Design the iron core of the rotor for a four-pole, 50 Hz induction motor giving 3.9 Nm at 1,360 r/min.

- Stator: bore 66 mm, 75 mm long, 24 slots.
- Shaft: 22.05 mm seat, on which the core is pressed.
- Conductor: cast into the core afterwards and joined by a ring at each end. It needs at least 500 mm² of section in all.
- Run-out and bearing play together can bring the rotor 0.1 mm off centre. It must never touch the stator, yet a wide gap wastes magnetising current.
- The motor should start from any position and run without marked torque ripple.
- Yearly need: 5,000.

The field alternates in the iron, so the core is a stack of insulated 0.5 mm sheets of M400-50A, stamped and interlocked in the die.

The outside is 65.4 mm, which leaves a 0.3 mm gap to the stator, or 0.2 with the rotor 0.1 off centre. Bore and outside are ground in one holding to keep them true. The 22 mm bore gives a 0.05 mm press fit.

There are 18 slots, not the stator's 24, so the teeth never all line up and lock at standstill. The slots twist by 15 degrees over the length, one stator slot, which evens out the torque.

Each slot is 3.5 mm wide and 9.5 deep with round ends: 30.6 mm², or 551 mm² in all. A 0.8 mm bridge closes it on the outside and keeps the cast metal in. The teeth are at least 4.9 mm wide, ample for the punch.

The part in CadQuery (millimetres):

```python
"""Rotor core."""

import cadquery as cq

CORE_L = 75
STATOR_BORE = 66
AIR_GAP = 0.3
SLOTS = 24
BARS = 18
BAR = (22.4, 31.9, 3.5)
SKEW = 360 / SLOTS
JOURNAL = 22


def ring(bore, outside, length, z=0):
    return cq.Workplane("XY", origin=(0, 0, z)).circle(outside / 2).circle(bore / 2).extrude(length)


def rotor_bars():
    """Skewed by one slot of the stator."""
    return (
        cq.Workplane("XY")
        .polarArray((BAR[0] + BAR[1]) / 2, 0, 360, BARS)
        .slot2D(BAR[1] - BAR[0], BAR[2])
        .twistExtrude(CORE_L, SKEW)
    )


stock = 0

result = ring(JOURNAL - 2 * stock, STATOR_BORE - 2 * AIR_GAP + 2 * stock, CORE_L).cut(rotor_bars())
```
